Passers-by stop the robot by hitting a pad on its hood; this part holds that pad. The pad is 40 × 92 mm with 13 mm corners and 13.5 mm thick, and its face should stand 1.5 mm proud. The plane round it leans 25° down toward the front, and its centre, the datum, lies 39 mm straight above the hood. There the hood slopes by 23° down toward the front and by 5° down toward the robot's left, curved with 1,100 mm lengthwise and 2,200 mm across. The pad's lead enters the hood through a 16 mm hole, 12 mm behind the datum. A blow of 250 N must not loosen anything, in rain, frost or sun. Plan for 200 a year.

A hit of 250 N goes straight down, so the pad needs a firm seat and a broad foot. The head is 58 × 108 mm and 24 mm thick, with a 3 mm radius round the top where hands land, and 10 mm round the underside. Its pocket is 12.15 mm deep: with 0.15 mm of adhesive, the pad stands 1.5 mm proud.

A hollow neck of 36 × 68 mm joins the head to the hood. Its underside copies the hood's two curves, less 0.15 mm for adhesive. With 5 mm walls it offers about 840 mm², so a central blow presses with 0.3 MPa.

The hollow, 26 × 58 mm, passes right through. It leads from the pad to the hole in the hood, keeps the lead out of the rain and lets loose powder out.

The undercut between head and hood would need slides in a mould. Sintered PA12 forms it without a tool, and is then filled and painted.

CAD program (FreeCAD, mm):

```python
"""Pod. The pod on the hood that carries the stop pad.

It is drawn in its place on the robot: the origin lies on the floor under the middle axle, -y points ahead and +x to the robot's left. The brief's datum is POD_AT.
"""

import FreeCAD as App
import Part
from FreeCAD import Vector
from math import sqrt

FIT_GAP = 0.2
BOND = 0.15
CROWN_R = 2200
HOOD = (1100, 130, 621)  # radius lengthwise, y and z of the apex
POD_AT, POD_SLOPE, POD = (174, -298, 566), 25, (58, 108, 24)


def crown(roof, inset=0):
    """All that lies under a roof that is curved both ways."""
    along, apex_y, apex_z = roof
    centre = Vector(0, apex_y, apex_z - along)
    axis = Vector(1, 0, 0)
    radius = CROWN_R - inset
    side = 350
    floor = apex_z + 10 - 700
    eaves = apex_z - CROWN_R + sqrt(radius**2 - side**2)
    left = Vector(-side, apex_y, eaves)
    right = Vector(side, apex_y, eaves)
    top = Vector(0, apex_y, apex_z - inset)
    arc = Part.Arc(right, top, left).toShape()
    sides = Part.makePolygon(
        [left, Vector(-side, apex_y, floor), Vector(side, apex_y, floor), right]
    )
    section = Part.Face(Part.Wire([arc] + sides.Edges))
    section.rotate(centre, axis, -50)
    return section.revolve(centre, axis, 100)


def rounded_block(width, length, radius, top, height, y=0):
    """A block with rounded upright edges, centred on (0, y), that hangs down from z = top."""
    block = Part.makeBox(width, length, height, Vector(-width / 2, y - length / 2, top - height))
    return block.makeFillet(radius, [e for e in block.Edges if e.BoundBox.ZLength > height / 2])


POD_PLACE = App.Placement(Vector(*POD_AT), App.Rotation(Vector(1, 0, 0), POD_SLOPE))
PAD = (40, 92, 12)

part = rounded_block(POD[0], POD[1], 20, 0, POD[2])
for z, radius in ((-POD[2], 10), (0, 3)):
    part = part.makeFillet(radius, [e for e in part.Edges if abs(e.CenterOfMass.z - z) < 0.001])
part = part.fuse(rounded_block(POD[0] - 22, POD[1] - 40, 14, -POD[2] + 4, 40, y=4)).removeSplitter()
part = part.cut(
    rounded_block(PAD[0] + 2 * FIT_GAP, PAD[1] + 2 * FIT_GAP, 13 + FIT_GAP, 0, PAD[2] + BOND)
)
part = part.cut(rounded_block(POD[0] - 32, POD[1] - 50, 9, 0, 80, y=4))

result = part.transformed(POD_PLACE.toMatrix()).cut(crown(HOOD, -BOND))
Part.show(result)
```
